Behind a floor scrubber two rubber blades, 3 mm thick and standing 51 mm high from the floor, trap the dirty water while a hose sucks it up between them. This part is the body that both blades lie against, and the roof of the channel between them. The datum is the hose's axis, with a bore of 27 mm. The rear blade must wipe about 610 mm and lead the water to the middle. A carrier presses the blades on from outside. An arm above holds everything by hand-turned M4 screws at 67, 97 and 129 mm to each side, which lie 4 behind, 1 behind and 4 ahead of the datum. Support wheels, 134 to 145 mm out on each side, begin 28 mm ahead, and blade and carrier need 6 mm of that. Blades are changed without tools. Detergent and grit are constant. 2,000 a year.

The plan shape does the work. The front face is straight in the middle and the rear face bulges to 44 mm behind the hose, so the rear blade forms a shallow V that leads water inward. Toward the ends the core narrows to 9 mm. It is 550 mm long; the blades' tips stand out beyond it and can bend.

I rout it from 25.4 mm acetal plate. Acetal takes up hardly any water, so the long faces stay true, and it holds a thread. The top is level with the blades, which leaves a channel 25.6 mm high below.

Four 3.9 mm holes in each long face, 5.5 mm deep, take pressed pegs. The blades hang on these while the carrier is put on, so they change by hand. The front outer pegs sit where the core is 11 mm thick, so half of it remains behind them. Six tapped holes, 13 mm deep, take the hand screws.

The part in build123d (millimetres):

```python
"""Squeegee core. The origin lies on the floor, 4 ahead of the hose's axis; y points ahead and z up."""

import math
from build123d import *

Z = Vector(0, 0, 1)
SIDES = (1, -1)  # right, left
FAR = 900


def paired(*points):
    """Each point and its twin on the left side."""
    return [(side * p[0], *p[1:]) for p in points for side in SIDES]


REAR_LINE = ((0, -56, 48), (58, -22, 70), (186, -3, 480), (307, 28))
FRONT_LINE = ((191, 14, 480), (299, 33))
BLADE_TOP = 51
CORE_THICK = 25.4
CORE_HALF = 275
THUMB_SCREWS = paired((67, -8), (97, -5), (129, 0))
HOSE_Y = -4


def spot(axis, u, v, w):
    """A point from its place (u, v) across an axis and w along it."""
    return Vector(*{"X": (w, u, v), "Y": (u, w, v), "Z": (u, v, w)}[axis])


def spots(axis, points, w):
    return [spot(axis, p[0], p[1], w) for p in points]


def across(half):
    """A whole line, left to right, from its right half."""
    return [*((-p[0], *p[1:]) for p in reversed(half) if p[0]), *half]


def corners(points, closed=True):
    """Each corner's place, radius, way in, way out, and turn (left is positive)."""
    at = [Vector(p[0], p[1]) for p in points]
    for k, p in enumerate(points):
        into, out = (at[k] - at[k - 1]).normalized(), (at[(k + 1) % len(at)] - at[k]).normalized()
        if not closed and k in (0, len(at) - 1):
            into = out = into if k else out
        yield at[k], p[2] if len(p) > 2 else 0, into, out, math.atan2(into.cross(out).Z, into.dot(out))


def shifted(points, by, closed=True):
    """The parallel line to the right, which is outside an anticlockwise outline."""
    moved = []
    for at, r, into, out, turn in corners(points, closed):
        way = (into + out).normalized()
        p = at + Vector(way.Y, -way.X) * (by / math.cos(turn / 2))
        moved.append((p.X, p.Y, r and max(r + by * math.copysign(1, turn), 0.2)))
    return moved


def outline(axis, points, w):
    """A sketch of lines and corner radii, square to an axis."""
    ends, edges = [], []
    for at, r, into, out, turn in corners(points):
        back = r * abs(math.tan(turn / 2))
        middle = at + (out - into).normalized() * (r / math.cos(turn / 2) - r) if r else at
        ends.append([spot(axis, p.X, p.Y, w) for p in (at - into * back, middle, at + out * back)])
    for arc, following in zip(ends, ends[1:] + ends[:1]):
        if (arc[0] - arc[2]).length > 1e-6:
            edges.append(Edge.make_three_point_arc(*arc))
        if (arc[2] - following[0]).length > 1e-6:
            edges.append(Edge.make_line(arc[2], following[0]))
    return Face(Wire(edges))


def rod(at, way, length, d, end_d=None):
    plane = Plane(origin=at, z_dir=way)
    return Solid.make_cone(d / 2, end_d / 2, length, plane) if end_d else Solid.make_cylinder(d / 2, length, plane)


def pad(axis, points, start, end, mode=Mode.ADD):
    extrude(outline(axis, points, start), end - start, dir=spot(axis, 0, 0, 1), mode=mode)


def cut(*solids):
    add(list(solids), mode=Mode.SUBTRACT)


def bosses(axis, points, d, start, end, end_d=None, mode=Mode.ADD):
    add([rod(p, spot(axis, 0, 0, end - start), abs(end - start), d, end_d) for p in spots(axis, points, start)], mode=mode)


def holes(axis, points, d, start=-FAR, end=FAR, end_d=None):
    bosses(axis, points, d, start, end, end_d, Mode.SUBTRACT)


def blade_line(half, out, width=None):
    """A line parallel to one face of the core, so far to the rear of it, cut off at a half width."""
    line = shifted(across(half), out, False)
    if width:
        (x0, y0, _), (x1, y1, _) = line[-2:]
        y = y0 + (y1 - y0) * (width - x0) / (x1 - x0)
        line = [(-width, y), *line[1:-1], (width, y)]
    return line


def squeegee_plan(out, width, trail=0):
    return blade_line(REAR_LINE, out + trail, width) + blade_line(FRONT_LINE, -out, width)[::-1]


def on_blade(half, x, end):
    """The point of the core's rear (end -1) or front (end 1) face at x, and the way that it looks."""
    line = across(half)
    a, b = next((Vector(*a[:2]), Vector(*b[:2])) for a, b in zip(line, line[1:]) if a[0] <= x <= b[0])
    return a + (b - a) * ((x - a.X) / (b.X - a.X)), Z.cross(b - a).normalized() * end


PEG_Z, PEG_HOLE, PEG_DEPTH = 38, 3.9, 5.5
BLADE_PEGS = {end: [(at + Z * PEG_Z, way) for at, way in (on_blade(half, side * x, end) for x in places for side in SIDES)] for end, half, places in ((-1, REAR_LINE, (112, 225)), (1, FRONT_LINE, (45, 250)))}
SUCTION_BORE = 27

with BuildPart() as core:
    pad("Z", squeegee_plan(0, CORE_HALF), BLADE_TOP - CORE_THICK, BLADE_TOP)
    holes("Z", [(0, HOSE_Y)], SUCTION_BORE)
    holes("Z", THUMB_SCREWS, 4, BLADE_TOP, BLADE_TOP - 13)
    cut(*(rod(at, -way, PEG_DEPTH, PEG_HOLE) for at, way in BLADE_PEGS[-1] + BLADE_PEGS[1]))

result = core.part
```
